Two of these step-down gears run one after the other in each wheel drive of a robot vacuum, loose on fixed steel pins of 2 mm. Each takes its drive from a 12-tooth pinion and passes it to a 45-tooth wheel, both at 17.1 mm centres, module 0.6 and 20 degrees, with profile shifts of +0.3 and -0.3. Taking the gear's input end as zero, the driving teeth cover at least the first 3 mm and the driven wheel lies between 3.3 and 7.4 mm. The output mesh carries 11 N in normal running, 27 N when the tyre slips and 37 N for a moment if the wheel jams. The case is closed and gets no service. 400,000 a year.

The neighbours fix the teeth: 45 with a shift of -0.3 on the input, 12 with +0.3 on the output. Both are moulded as one piece, so no joint has to carry torque between them. Acetal runs on a steel pin with little friction and needs no bush; the bore is 2.08 mm and 7.5 mm long.

The large wheel is 3 mm wide and the small one 4.5 mm, which covers the driven wheel. A small tooth is about 0.95 mm thick at its root. Loaded at its tip over 4 mm, it sees some 25 MPa at 11 N and 61 MPa at 27 N. The jam at 37 N gives 83 MPa, which goes past acetal's yield of about 65 MPa at once, so cutting the motor quickly is not enough. Its torque limit must also come down by a quarter: the mesh then carries at most 28 N and the tooth sees 63 MPa, while the tyre can still slip at 27 N. The quick cut stays, since acetal creeps so near its yield.

The large wheel is recessed to a 1.6 mm web to limit sink and distortion. The gate sits on a small pad in that recess, 0.25 mm below the hub's face, so its stub can't rub.

CAD program (CadQuery, mm):

```python
"""Wheel idler."""

import math
import cadquery as cq


def polar(r, angle, about=(0, 0)):
    return about[0] + r * math.cos(math.radians(angle)), about[1] + r * math.sin(math.radians(angle))


IDLER_GATE = (3.9, 0, 0.25)  # an idler is gated on a sunken pad in its web, beside its thrust face
LEAD = 0.4  # lead-in chamfer of bores and sockets
ARM_M, ARM_PINION, ARM_GEAR = 0.6, 12, 45  # three stages, 52.7 : 1


def teeth(module, count, shift, z=0):
    """Involute spur teeth, 20 degrees, with backlash; a tooth stands on +x."""
    pitch, pressure = module * count / 2, math.radians(20)
    base, tip, root = pitch * math.cos(pressure), pitch + module * (1 + shift), pitch - module * (1.25 - shift)
    thick = module * (math.pi / 2 + 2 * shift * math.tan(pressure) - 0.08)

    def half(r):
        roll = math.acos(min(base / r, 1))
        return math.degrees(thick / (2 * pitch) + math.tan(pressure) - pressure - math.tan(roll) + roll)

    flank = (root, (max(root, base) + tip) / 2, tip)
    outline = cq.Workplane("XY", origin=(0, 0, z))
    for k in range(count):
        middle = 360 * k / count
        up, down = [polar(r, middle - half(r)) for r in flank], [polar(r, middle + half(r)) for r in flank[::-1]]
        outline = outline.lineTo(*up[0]) if k else outline.moveTo(*up[0])
        outline = outline.threePointArc(up[1], up[2]).lineTo(*down[0]).threePointArc(down[1], down[2])
    return outline.close()


module = ARM_M
large = ARM_GEAR
small = ARM_PINION
wide = 3
long = 4.5
bore = 1.04

wheel = teeth(module, large, -0.3).extrude(wide)
recess = cq.Workplane("XY").circle(module * (large / 2 - 4)).circle(3).extrude(wide - 1.6)
gate = (
    cq.Workplane("XY", origin=IDLER_GATE)
    .circle(1.3)
    .extrude(wide - 1.6 - IDLER_GATE[2])
)
pinion = teeth(module, small, 0.3, wide).extrude(long)

# the bore, with its lead-in at the wheel's end
shaft = (
    cq.Workplane("XZ")
    .polyline([(0, 0), (bore + LEAD, 0), (bore, LEAD), (bore, wide + long), (0, wide + long)])
    .close()
    .revolve(360, (0, 0), (0, 1))
)

result = wheel.cut(recess).union(gate).union(pinion).cut(shaft)
```
